This is the pressure body of a hand-turned hose valve; 50,000 are needed a year from a shop with a foundry. Heights run from the inlet face. The inlet takes a male 3/4-11.5 NH spout and a 25.4 × 17 × 3 mm rubber washer. A hose coupling of the same thread goes on a side outlet, and a male 1/8-27 NPT fitting, always live, sits a quarter turn from it. A stem with a 9/16-18 UNF collar, 7.5 mm long, travels between 40 and 52.4 mm and presses an 11.4 mm rubber washer on a seat at 29 mm. An M18 × 0.75 nut clamps a 15.5 mm steel washer and a packing lip, 15.6 to 17.3 mm across, on the neck's rim at 52.4 mm. The nut's open face starts at 48.4 mm. Expect 10.3 bar, 1.8 kN pulling on the neck and 20 L/min of non-drinking water outdoors. Stay within 35 mm of the inlet's axis.

Two chambers joined by a narrow seat call for a core, so I sand cast the body in leaded brass, parted through the outlet. The seat bore is 9 mm: 20 L/min runs at 5.2 m/s there. Its edge is rounded to R 0.4 so that it doesn't cut the rubber.

The port enters the lower chamber, below the seat, which keeps it live. An inner boss gives it 7.2 mm of thread, enough for 4.1 mm by hand and 2.8 mm by wrench. The inlet's shoulder stops at 11.5 mm, leaving 1.7 mm of brass below the port's thread.

The seat and stem thread are turned in one chucking, so the washer lands square. Between its two threads the neck has about 1.35 mm of wall and 67 mm² of section, or 27 MPa at 1.8 kN. The outlet ends in a flat ring, 19 to 24 mm across, for the hose's own washer. Flats 27.4 mm across take an adjustable spanner.

CAD program (FreeCAD, mm):

```python
"""Body."""

import FreeCAD as App
import Part
from FreeCAD import Vector
from math import atan, cos, degrees, radians, sin, tan

HOSE_D, HOSE_P = 26.99, 2.209  # 3/4-11.5 NH male, ASME B1.20.7
HOSE_DEPTH, HOSE_FLAT = 0.65 * HOSE_P, HOSE_P / 8  # its groove
INLET_D, HOSE_BORE = 27.24, 24.6  # 3/4-11.5 NH female, with the standard's allowance, and its bore
PORT_D, PORT_P, PORT_TAPER = 10.24, 0.941, 1 / 16  # 1/8-27 NPT female, ASME B1.20.1, with its gauge plane at the mouth
PORT_BORE, PORT_FLAT = 8.8, 0.04  # its bore there, and its root
GLAND_D = 18
COLLAR_D = 14.29
GLAND_MALE = GLAND_D - 0.02
BARREL_D, NECK_D, SEAM_H, SEAM_W = 31, 21.5, 0.2, 0.6
HEX_AF, HEX_TOP, HEX_EDGE, SHOULDER_TOP = 27.4, 23.8, 1.5, 27.7
NECK_TOP, NECK_BEVEL = 46.6, 0.5
FLAT_FOOT, PORT_FLAT_FOOT = (17.5, 2.6, 2.5), (13.5, 4.6, 6)  # where a flat ends below: height, run-out and blend
PORT_Z, PORT_SINK = 18.3, 10.4
PORT = App.Placement(Vector(HEX_AF / 2, 0, PORT_Z), App.Rotation(Vector(0, 1, 0), Vector(0, 0, 1), Vector(1, 0, 0)))
OUTLET_Z, OUTLET_TILT, OUTLET_L = 28.3, 10, 29.2
BRANCH_D, BRANCH_BLEND, SPIGOT_L, SPIGOT_FACE, SPIGOT_LEAD = 19, 2.5, 7.2, 24, 1.2
CONE_Z, CONE_BLEND = 19, 2  # along the outlet, where the branch widens to the spigot
BRANCH_L = CONE_Z - CONE_BLEND * tan(atan((HOSE_D - BRANCH_D) / 2 / (OUTLET_L - SPIGOT_L - CONE_Z)) / 2)  # up to that blend
OUTLET = App.Placement(Vector(0, 0, OUTLET_Z), App.Rotation(Vector(1, 0, 0), 90 - OUTLET_TILT))
RIM_Z = 52.4
THROAT_D, MOUTH_D, MOUTH_L, FUNNEL_D, FUNNEL_L = 13, 19, 5.7, 15, 8.7
INLET_THREAD_L, INLET_L, INLET_BORE = 9.5, 11.5, 16  # the thread runs 1 past the washer's face, so that a spout can squeeze it
LOWER_D, LOWER_Z, LOWER_TOP = 22, 13.5, 24.5  # lower chamber
PORT_L = 7.2  # the fitting goes in 4.1 by hand and 2.8 more by wrench
UPPER_D, UPPER_TOP = 16.4, 37.5  # upper chamber
SEAT_Z, SEAT_BORE, SEAT_D, SEAT_SLOPE, SEAT_EDGE = 29, 9, 13, 0.8, 0.4  # a flat seat with a round edge
NECK_BORE, NECK_SINK = 13, 14.5  # the stem thread's bore and its countersink
CHAMFER = 0.5  # at the starts of threads
STOCK = 1.5  # on cast faces that are machined


def outline(points, radii=None, plane="XZ"):
    """A half section of (radius, height) points; radii rounds the corners that it lists by number."""
    corners = [Vector(r, 0, z) if plane == "XZ" else Vector(0, r, z) for r, z in points]
    rounds = [(corner, corner, corner) for corner in corners]  # start, middle and end of each corner
    for number, radius in (radii or {}).items():
        corner = corners[number]
        before = (corners[number - 1] - corner).normalize()
        after = (corners[(number + 1) % len(corners)] - corner).normalize()
        half = before.getAngle(after) / 2
        inward = (before + after).normalize()
        rounds[number] = (corner + before * (radius / tan(half)),
                          corner + inward * (radius / sin(half) - radius),
                          corner + after * (radius / tan(half)))
    edges = []
    last = rounds[-1][2]
    for start, middle, end in rounds:
        if not last.isEqual(start, 1e-6):
            edges.append(Part.LineSegment(last, start).toShape())
        if not start.isEqual(end, 1e-6):
            edges.append(Part.Arc(start, middle, end).toShape())
        last = end
    return Part.Face(Part.Wire(edges))


def turned(points, radii=None, plane="XZ"):
    """The solid that a half section sweeps about z, with its seam in the plane."""
    return outline(points, radii, plane).revolve(Vector(0, 0, 0), Vector(0, 0, 1), 360)


def placed(shape, frame):
    """The shape, moved into a frame."""
    shape.Placement = frame.multiply(shape.Placement)
    return shape


def creases(part):
    """The edges at which faces meet at an angle."""
    edges = []
    for edge in part.Edges:
        middle = edge.valueAt((edge.FirstParameter + edge.LastParameter) / 2)
        normals = [face.normalAt(*face.Surface.parameter(middle)) for face in part.ancestorsOfType(edge, Part.Face)]
        if degrees(normals[0].getAngle(normals[-1])) > 5:
            edges.append(edge)
    return edges


def body_shell():
    """The solid outside of the casting: barrel, hexagon, neck and outlet branch."""
    barrel, neck, flat = BARREL_D / 2, NECK_D / 2, HEX_AF / 2
    side_view, blends = [(0, 0), (barrel, 0), (barrel, HEX_TOP), (neck, SHOULDER_TOP), (neck, NECK_TOP), (0, NECK_TOP)], {2: 2, 3: 3}
    shell = turned(side_view, blends, "YZ")
    for side in range(6):  # spanner flats
        foot, ramp, blend = FLAT_FOOT if side else PORT_FLAT_FOOT
        relief = outline([(flat, foot), (barrel + 0.5, foot - ramp), (barrel + 0.5, NECK_TOP), (flat, NECK_TOP)], {0: blend})
        relief = relief.extrude(Vector(0, 2 * barrel, 0)).translated(Vector(0, -barrel, 0))
        shell = shell.cut(relief.rotated(Vector(0, 0, 0), Vector(0, 0, 1), 60 * side))
    shell = shell.makeFillet(HEX_EDGE, [e for e in creases(shell) if 1 <= e.CenterOfMass.z <= SHOULDER_TOP])
    shell = shell.fuse(placed(Part.makeCylinder(BRANCH_D / 2, BRANCH_L), OUTLET))
    shell = shell.makeFillet(BRANCH_BLEND, [e for e in creases(shell) if not isinstance(e.Curve, Part.Circle)])
    # the flash of the mould's parting, as a rib
    seam = outline([(r + SEAM_H if r else 0, z) for r, z in side_view], blends)
    seam = seam.extrude(Vector(0, SEAM_W, 0)).translated(Vector(0, -SEAM_W / 2, 0))
    for angle in (90, -90):
        shell = shell.fuse(seam.rotated(Vector(0, 0, 0), Vector(0, 0, 1), angle))
    return shell.removeSplitter()


def lower_core():
    """The cast room from the inlet to the underside of the seat; the foundry's core joins it to the upper one"""
    bore, gate, room = HOSE_BORE / 2 - STOCK, INLET_BORE / 2, LOWER_D / 2
    core = turned([(0, 0), (bore, 0), (bore, INLET_L - STOCK), (gate, INLET_L - STOCK), (gate, LOWER_Z), (room, LOWER_Z + 1),
                   (room, LOWER_TOP - 1.5), (SEAT_BORE / 2, LOWER_TOP + 1), (0, LOWER_TOP + 2)], {2: 1.5, 3: 1, 4: 1, 5: 1.5, 6: 2}, "YZ")
    # clears the outlet's throat
    pivot = Vector(0, -SEAT_BORE / 2, LOWER_TOP + 0.5)
    slope = Part.makeBox(2 * LOWER_D, 2 * LOWER_D, LOWER_D, pivot - Vector(LOWER_D, LOWER_D, 0))
    core = core.cut(slope.rotated(pivot, Vector(1, 0, 0), 45))
    # leaves a boss for the side port
    boss = Part.makeBox(LOWER_D, LOWER_D, LOWER_D, Vector(HEX_AF / 2 - PORT_L, -LOWER_D / 2, INLET_L - STOCK))
    return core.cut(boss)


def upper_core():
    """The cast room from the seat to the neck and the outlet"""
    room, bore, seat = UPPER_D / 2, NECK_BORE / 2 - STOCK, SEAT_D / 2
    top = [(0, SEAT_Z + STOCK), (seat - STOCK / SEAT_SLOPE, SEAT_Z + STOCK)]  # of the cone that carries the seat
    throat = placed(Part.makeCylinder(THROAT_D / 2, OUTLET_L), OUTLET)
    throat = throat.cut(turned([*top, (seat + (SEAT_Z - LOWER_Z) / SEAT_SLOPE, LOWER_Z), (0, LOWER_Z)], plane="YZ"))
    return throat.fuse(turned([*top, (room, SEAT_Z - (room - seat) * SEAT_SLOPE), (room, UPPER_TOP), (bore, UPPER_TOP + room - bore),
                               (bore, RIM_Z), (0, RIM_Z)], {2: 0.8, 3: 2, 4: 2}, "YZ"))


def hose_spigot():
    """The outlet's end with its coarse male thread, 3/4-11.5 NH, along z as in OUTLET."""
    hose, branch, back = HOSE_D / 2, BRANCH_D / 2, OUTLET_L - SPIGOT_L
    root, crest = HOSE_FLAT / 2, HOSE_FLAT / 2 + (HOSE_DEPTH + 0.1) * tan(radians(30))
    groove = outline([(hose - HOSE_DEPTH, root), (hose + 0.1, crest), (hose + 0.1, -crest), (hose - HOSE_DEPTH, -root)])
    turn = Part.Wire(Part.makeHelix(HOSE_P, HOSE_P, hose)).makePipeShell([groove.OuterWire], True, True)
    spigot = turned([(0, BRANCH_L), (branch, BRANCH_L), (branch, CONE_Z), (hose, back), (hose, OUTLET_L - SPIGOT_LEAD),
                     (SPIGOT_FACE / 2, OUTLET_L), (0, OUTLET_L)], {2: CONE_BLEND}, "YZ")
    for lead in range(5):
        spigot = spigot.cut(turn.translated(Vector(0, 0, OUTLET_L - lead * HOSE_P)))
    return spigot


def port_turn(lead):
    """One turn of the side port's taper thread, 1/8-27 NPT, so many pitches below the mouth, along z as in PORT."""
    z, depth = -lead * PORT_P, (PORT_D - PORT_BORE) / 2 + 0.04
    major, root, crest = (PORT_D + z * PORT_TAPER) / 2, PORT_FLAT / 2, PORT_FLAT / 2 + depth * tan(radians(30))
    groove = outline([(major, root), (major - depth, crest), (major - depth, -crest), (major, -root)])
    slope = atan(PORT_TAPER / 2)
    helix = Part.makeHelix(PORT_P, PORT_P / cos(slope), major, degrees(slope))
    return Part.Wire(helix).makePipeShell([groove.OuterWire], True, True).translated(Vector(0, 0, z))


hose, bore, neck, gland, collar, port, sink = (d / 2 for d in (INLET_D, HOSE_BORE, NECK_D, GLAND_MALE, COLLAR_D, PORT_BORE, PORT_SINK))
body = body_shell().fuse(placed(hose_spigot(), OUTLET))
# bevelled shoulder and threaded end of the neck
body = body.cut(turned([(neck - NECK_BEVEL, NECK_TOP), (neck + NECK_BEVEL, NECK_TOP - 2 * NECK_BEVEL), (neck + NECK_BEVEL, NECK_TOP)]))
body = body.fuse(turned([(0, NECK_TOP), (gland, NECK_TOP), (gland, RIM_Z - CHAMFER), (gland - CHAMFER, RIM_Z), (0, RIM_Z)]))
body = body.cut(lower_core()).cut(upper_core())
# inlet: 3/4-11.5 NH thread and washer seat
body = body.cut(turned([(0, 0), (hose + CHAMFER, 0), (hose, CHAMFER), (hose, INLET_THREAD_L), (bore, INLET_THREAD_L), (bore, INLET_L), (0, INLET_L)],
                       plane="YZ"))
# seat and countersunk stem thread
body = body.cut(turned([(0, LOWER_TOP - 2), (SEAT_BORE / 2, LOWER_TOP - 2), (SEAT_BORE / 2, SEAT_Z), (collar, SEAT_Z), (collar, RIM_Z + collar - NECK_SINK / 2),
                        (NECK_SINK / 2, RIM_Z), (0, RIM_Z)], {2: SEAT_EDGE}, "YZ"))
# mouth of the outlet
mouth = turned([(0, OUTLET_L - FUNNEL_L), (FUNNEL_D / 2, OUTLET_L - FUNNEL_L), (MOUTH_D / 2, OUTLET_L - MOUTH_L), (MOUTH_D / 2, OUTLET_L), (0, OUTLET_L)])
body = body.cut(placed(mouth, OUTLET))
# side port below the seat: countersink, taper bore and 1/8-27 NPT thread
taper = [(0, 1), (port + PORT_TAPER / 2, 1), (port - (PORT_L + 1) * PORT_TAPER / 2, -PORT_L - 1), (0, -PORT_L - 1)]
for section in ([(0, 1), (sink + 1, 1), (0, -sink)], taper):
    body = body.cut(placed(turned(section, plane="YZ"), PORT))
for lead in range(10):
    body = body.cut(placed(port_turn(lead), PORT))

result = body
Part.show(result)
```
